- Purpose: the front half of a hollow drive shaft in a robot's forearm. It takes torque from a rear tube to a splined coupling at the wrist.
- Datum: the front face of a 12 × 21 × 5 ball bearing in the rear tube, positive forward. This part must hold that bearing by its outer ring.
- Rear tube: socket 20.99 mm, from 0 to 40; outside 24.8 mm.
- Front end at 507.5 mm: external involute spline, module 0.8, 28 teeth, 24 mm over the tips, engaged over 14 mm. The coupling needs 10 mm of free groove behind it.
- Inside: a 12 mm rod that turns separately, with a 15 mm coupling on it from 457 to 497.
- Bearings of 25 mm bore must slide over the whole length at assembly.
- Peak torque 18 N m.
- Yearly need: 200.

Bearings have to pass over the joint, so a flange, pin or screw is out. A press fit adds nothing outside. The spigot is 21.02 mm, 0.03 over the socket, which gives about 32 MPa of pressure. With friction of 0.12 over 40 mm it holds 0.12 × 32 × π × 21² × 40 / 2 ≈ 106 N m, nearly six times the peak.

The shoulder stands at 41 mm, 1 mm clear of the tube's end. The spigot therefore seats on the bearing's outer ring, and a 19 mm relief keeps it off the rest.

The body is 24.8 mm with a 15.4 mm bore. The last 55 mm opens to 17, since the rod's 15 mm coupling would otherwise have 0.2 mm of clearance. Under the spline's root 1.7 mm of wall remains, with about 21 MPa of shear at 18 N m.

C45 is turned at both ends, hobbed and ground. The groove behind the spline, cut to its root diameter, also lets the hob run out.

CAD program (build123d, mm):

```python
"""J5 tube extension. z runs forward from the rear end of the rear tube; the brief's datum lies at z = 485."""

import math
from collections import namedtuple
from build123d import *

FOREARM_LENGTH = 1295
Z = Vector(0, 0, 1)
PRESS = 0.02  # the spigot's excess over the bearing's 21 mm
KEY_W = 4
BACKLASH = 0.1


def polar(r, angle):
    return r * math.cos(math.radians(angle)), r * math.sin(math.radians(angle))


def outline(plane, shape, radius=0):
    """A circle of a diameter, or a polygon with rounded corners."""
    with BuildSketch(plane) as sketch:
        if isinstance(shape, list):
            turn = sum(a[0] * b[1] - a[1] * b[0] for a, b in zip(shape, shape[1:] + shape[:1]))
            Polygon(*(shape if turn > 0 else shape[::-1]), align=None)
            if radius:
                fillet(sketch.vertices(), radius)
        else:
            Circle(shape / 2)
    return sketch.sketch


def turned(profile, plane=Plane.XY, mode=Mode.ADD):
    """Revolves (diameter, z) corners about the plane's z; a third number chamfers that corner."""
    points = []
    for a, b, c in zip(profile[-1:] + profile, profile, profile[1:] + profile[:1]):
        here = Vector(b[0] / 2, b[1])
        points += [here + (Vector(p[0] / 2, p[1]) - here).normalized() * b[2] for p in (a, c)] if len(b) > 2 else [here]
    section = Plane(plane.origin, x_dir=plane.x_dir, z_dir=-plane.y_dir)
    revolve(outline(section, [(p.X, p.Y) for p in points]), Axis(plane.origin, plane.z_dir), mode=mode)


def ring(bore, d, z0, z1, plane=Plane.XY, mode=Mode.ADD):
    turned([(bore, z0), (d, z0), (d, z1), (bore, z1)], plane, mode)


def half_tooth(module, teeth, r):
    """Half the angle that an involute tooth fills at radius r."""
    pressure = math.radians(20)
    roll = math.acos(min(1, module * teeth / 2 * math.cos(pressure) / r))
    return math.degrees((math.pi / 2 - BACKLASH / module) / teeth + math.tan(pressure) - pressure - math.tan(roll) + roll)


def spur_teeth(module, teeth, z0, z1):
    root, tip = module * (teeth / 2 - 1.25), module * (teeth / 2 + 1)
    start = max(root, module * teeth / 2 * math.cos(math.radians(20)))
    flank = [(r, half_tooth(module, teeth, r)) for r in (start, (start + tip) / 2, tip)]
    edges = []
    for k in range(teeth):
        mid, foot = k * 360 / teeth, flank[0][1]
        for side in (-1, 1):
            edges.append(Edge.make_three_point_arc(*(polar(r, mid + side * a) for r, a in flank)))
            if start > root:
                edges.append(Edge.make_line(polar(root, mid + side * foot), polar(start, mid + side * foot)))
        edges.append(Edge.make_line(polar(tip, mid - flank[2][1]), polar(tip, mid + flank[2][1])))
        edges.append(Edge.make_line(polar(root, mid + foot), polar(root, mid + 360 / teeth - foot)))
    extrude(Pos(0, 0, z0) * Face(Wire(edges)), amount=z1 - z0, dir=Z)


Gear = namedtuple("Gear", "module teeth width hub hub_l bore key nose puller windows", defaults=(0, 0, 0))
GEAR_PLANES, GEAR_W = (55, 43, 28), 10  # places and width of the gears at the drive's rear; the second place sets where the rear tube begins
J5_SHAFT_GEAR = Gear(1.5, 47, GEAR_W, 34, 1.3, 23 - PRESS, KEY_W, 2)
Spline = namedtuple("Spline", "module teeth tip relief sleeve")
TUBE_SPLINE = Spline(0.8, 28, 24, 20.4, 30)
SPLINE_L = 14
HOB_RUN_OUT = 10
SPLINE_FLOAT = 1.5


def splined_end(s, end):
    ring(s.relief, s.sleeve, end - SPLINE_L - HOB_RUN_OUT, end, mode=Mode.SUBTRACT)
    spur_teeth(s.module, s.teeth, end - SPLINE_L, end)


BULKHEAD_REAR = 96
TUBE_BEARING = (25, 37, 7)
SHAFT_D = TUBE_BEARING[0]
QUILL_END = 164
SHAFT_START = BULKHEAD_REAR + GEAR_PLANES[1] - J5_SHAFT_GEAR.nose
SHAFT_L = FOREARM_LENGTH - QUILL_END - SPLINE_FLOAT - SHAFT_START
SHAFT_BORE, SHAFT_MOUTH = 15.4, (17, 55)
STEADY_BEARING, STEADY_Z, STEADY_RELIEF = (12, 21, 5), 480, 19
SPIGOT_D = STEADY_BEARING[1] + PRESS
SPIGOT_L = 40
EXTENSION_START = STEADY_Z + STEADY_BEARING[2]
SHAFT_JOINT = EXTENSION_START + SPIGOT_L
EXTENSION_D = SHAFT_D - 0.2

with BuildPart() as shaft:
    turned([(SHAFT_BORE, EXTENSION_START + 1), (STEADY_RELIEF, EXTENSION_START + 1), (STEADY_RELIEF, EXTENSION_START), (SPIGOT_D, EXTENSION_START, 0.3), (SPIGOT_D, SHAFT_JOINT + 1),
            (EXTENSION_D, SHAFT_JOINT + 1), (EXTENSION_D, SHAFT_L), (SHAFT_BORE, SHAFT_L)])
    splined_end(TUBE_SPLINE, SHAFT_L)
    ring(0, SHAFT_MOUTH[0], SHAFT_L - SHAFT_MOUTH[1], SHAFT_L, mode=Mode.SUBTRACT)

result = shaft.part
```
